An air piston drives this piece forward between two rollers to shut a gripper's jaws, with up to 240 N. Ahead of the frame's rear face, a guide bush of 13.02 mm bore runs from -2 to 25 mm, and at -2.1 mm a floor leaves open only a 6.8 mm hole for the rod; the rollers, 6.5 mm in diameter and 4 mm wide with 0.3 mm edge chamfers, have their centres 9.2 mm off the axis at 31.0 mm when shut, and 3.5 mm off at 30.6 mm when the piece is drawn 19 mm back. The 5.95 mm rod that pushes it ends in a shoulder, at 22.5 mm when shut, and an M4 stud 6 mm long. Beyond 43 mm it can only pass through slots in the jaw hubs, 5.7 mm high, with 2.5 mm between the springs inside them. We build 8,000 a year.

The roller positions over 19 mm of travel call for flat flanks at 17 degrees to the axis. Each roller then presses with 240 / (2 sin 17°) = 410 N on a 3.4 mm line, about 1,170 MPa. That needs a hard surface, so the wedge is turned from 16MnCr5, milled, case hardened clear of the thread, and ground.

The shank is 12.9 mm, 0.12 mm under the bush. At full travel 7.5 mm of it is still guided. There the rollers touch the flanks where these are about 4.1 mm across, just enough for a 4 mm roller.

The last 6 mm is a tongue 4.5 mm thick, which passes through the 5.7 mm slots and still covers the roller's width. Its tip is 0.6 mm wide. The tongue also takes the key that screws the wedge on.

A socket 5 mm deep fits the rod's full diameter and keeps bending off the M4 stud.

The model, in OpenSCAD:

```openscad
/* Wedge, its rear end on z = 0 and its tip up; with the jaws shut, z = 0 lies 17.5 mm ahead of the frame's rear face.
Each roller bears on a line across a flat flank, and the two keep the wedge square. Its round shank runs in the guide
bush, with 7.5 mm still in it when the jaws are shut. The socket centres it on the rod and keeps bending off the stud;
the tongue passes between the jaws' hubs, and takes the key that screws it on. */

$fn = 96;
eps = 0.01;

EDGE = 0.3;                     // broken edges and lead-ins
M4 = 4;
PITCH = 0.7;
WEDGE_D = 12.9;
WEDGE_L = 31.5;
WEDGE_ANGLE = 17;
WEDGE_TIP = 0.6;
WEDGE_SOCKET = 5;
WEDGE_THREAD = 7.2;
WEDGE_DRILL = 9;
TONGUE_W = 4.5;
TONGUE_L = 6;
TONGUE_R = 1;
ROD_D = 6;


// The room of a blind tapped hole that runs from z = 0 downward.
module tapped_hole(d, thread, drill, pitch, point = 140) {
    core = (d - pitch) / 2;
    rotate_extrude()
        polygon([[0, eps], [d / 2 + EDGE, eps], [d / 2 + EDGE, 0], [d / 2, -EDGE], [d / 2, -thread],
                 [core, -thread], [core, -drill], [0, -drill - core / tan(point / 2)]]);
}

module shank() {
    rotate_extrude()
        polygon([[0, 0], [WEDGE_D / 2 - EDGE, 0], [WEDGE_D / 2, EDGE], [WEDGE_D / 2, WEDGE_L], [0, WEDGE_L]]);
}

module socket() {
    rotate_extrude()
        polygon([[0, -eps], [ROD_D / 2 + EDGE + eps, -eps], [ROD_D / 2, EDGE],
                 [ROD_D / 2, WEDGE_SOCKET], [0, WEDGE_SOCKET]]);
}

// The room beside the tongue, on its +y side.
module tongue_side() {
    rotate([90, 0, 90])
        linear_extrude(2 * WEDGE_D, center = true)
            translate([TONGUE_W / 2, WEDGE_L - TONGUE_L])
                offset(r = TONGUE_R) offset(delta = -TONGUE_R)
                    square([WEDGE_D, WEDGE_L]);
}

// The room outside the flank on the +x side.
module flank() {
    translate([WEDGE_TIP / 2, 0, WEDGE_L])
        rotate([0, -WEDGE_ANGLE, 0])
            translate([0, -WEDGE_D, -WEDGE_L])
                cube([WEDGE_D, 2 * WEDGE_D, 2 * WEDGE_L]);
}

difference() {
    shank();
    socket();
    translate([0, 0, WEDGE_SOCKET])
        rotate([180, 0, 0])
            tapped_hole(M4, WEDGE_THREAD, WEDGE_DRILL, PITCH);
    for (turn = [0, 180])
        rotate([0, 0, turn]) {
            tongue_side();
            flank();
        }
}
```
